The hand lever that charges the breaker's spring swings 70°, and needs something solid to meet at each end. I want one part for both places, so 4,000 a year.

Both stand on the outer face of a 3 mm steel plate, over 5.5 mm holes that can be reached from behind. The holes lie 36 mm ahead of the camshaft's axis, one 124 mm above it and one 27 mm below. In each end position the lever's edge halts 5 mm from the hole's axis. That edge runs from 2.2 to 11 mm off the plate, and a gear guard begins at 11.6 mm.

The lower stop is loaded most. A pull of 100 N at 125 mm from the camshaft meets it at 42 mm: 100 x 125 / 42 = 298 N, sideways, at every stroke. Indoor air, 40 °C.

A plain round post does this job in either place and needs no alignment. The lever halts 5 mm from the hole's axis, so the post is 10 mm in diameter. Its length of 8.8 mm, less a 0.4 mm chamfer, covers 6.2 mm of the lever's edge and stays 2.8 mm under the gear guard.

It is tapped M5 right through, so it can go on either way round, and one screw from behind the plate holds it. At worst the 298 N act 8.4 mm off the plate, which gives 2,500 N mm. On a foot of 4.6 mm radius, 2,500 / 4.6 = 543 N of clamping keeps the post from tipping, and 298 / 0.12 = 2,480 N keeps it from slipping; a tightened M5 screw gives more than either. The bending stress in the tapped post is 2,500 / 92 = 27 MPa.

Strength therefore doesn't decide the steel. Free-cutting 11SMnPb30 turns and taps fast from bar, and zinc plating keeps rust off.

The model, in build123d:

```python
"""Handle stop."""

from build123d import *

ORIGIN = (0, 0)
STUD_D = 10
Y = Plane.XZ
Z = Plane.XY


def outline(*corners):
    """A polygon; a third number rounds that corner."""
    points = [c[:2] for c in corners]
    if sum(a[0] * b[1] - a[1] * b[0] for a, b in zip(points, points[1:] + points[:1])) < 0:
        points.reverse()
    with BuildSketch() as sketch:
        Polygon(*points, align=None)
        for u, v, r in (c for c in corners if len(c) > 2 and c[2]):
            fillet(sketch.vertices().sort_by_distance((u, v, 0))[0], r)
    return sketch.sketch


def discs(d, *centres):
    with BuildSketch() as sketch:
        with Locations(*(centres or [ORIGIN])):
            Circle(d / 2)
    return sketch.sketch


def pad(plane, start, end, *sketches, draft=0, edge=0, mode=Mode.ADD):
    """Extrudes sketches from one coordinate to another; with draft they narrow toward the end, and edge rounds the rim there."""
    if plane is Y:
        start, end = -start, -end
    faces = [f if f.normal_at().Z > 0 else -f for sketch in sketches for f in sketch.faces()]
    with BuildPart(mode=Mode.PRIVATE):
        solids = [extrude(f, abs(end - start), taper=draft, mode=Mode.PRIVATE).solid() for f in faces]
    if edge:
        solids = [s.fillet(edge, s.faces().sort_by(Axis.Z)[-1].edges()) for s in solids]
    add([plane.offset(start) * (s if end > start else s.mirror(Plane.XY)) for s in solids], mode=mode)


def cut(plane, start, end, *sketches, draft=0, edge=0):
    pad(plane, start, end, *sketches, draft=draft, edge=edge, mode=Mode.SUBTRACT)


def lathe(*corners, mode=Mode.ADD):
    """Revolves a profile of (radius, z) about z."""
    add(revolve(Plane.XZ * outline(*corners), Axis.Z, mode=Mode.PRIVATE), mode=mode)


def shaft(start, *steps, edge=0.4):
    """Turns a stepped shaft along z, each step (diameter, up to z), with chamfered ends."""
    corners, z = [(0, start), (steps[0][0] / 2 - edge, start)], start + edge
    for d, end in steps:
        corners += [(d / 2, z), (d / 2, end)]
        z = end
    r = corners.pop()[0]
    lathe(*corners, (r, z - edge), (r - edge, z), (0, z))


with BuildPart() as part:
    shaft(0, (STUD_D, 8.8))
    cut(Z, 0, 8.8, discs(5))

result = part.part
```
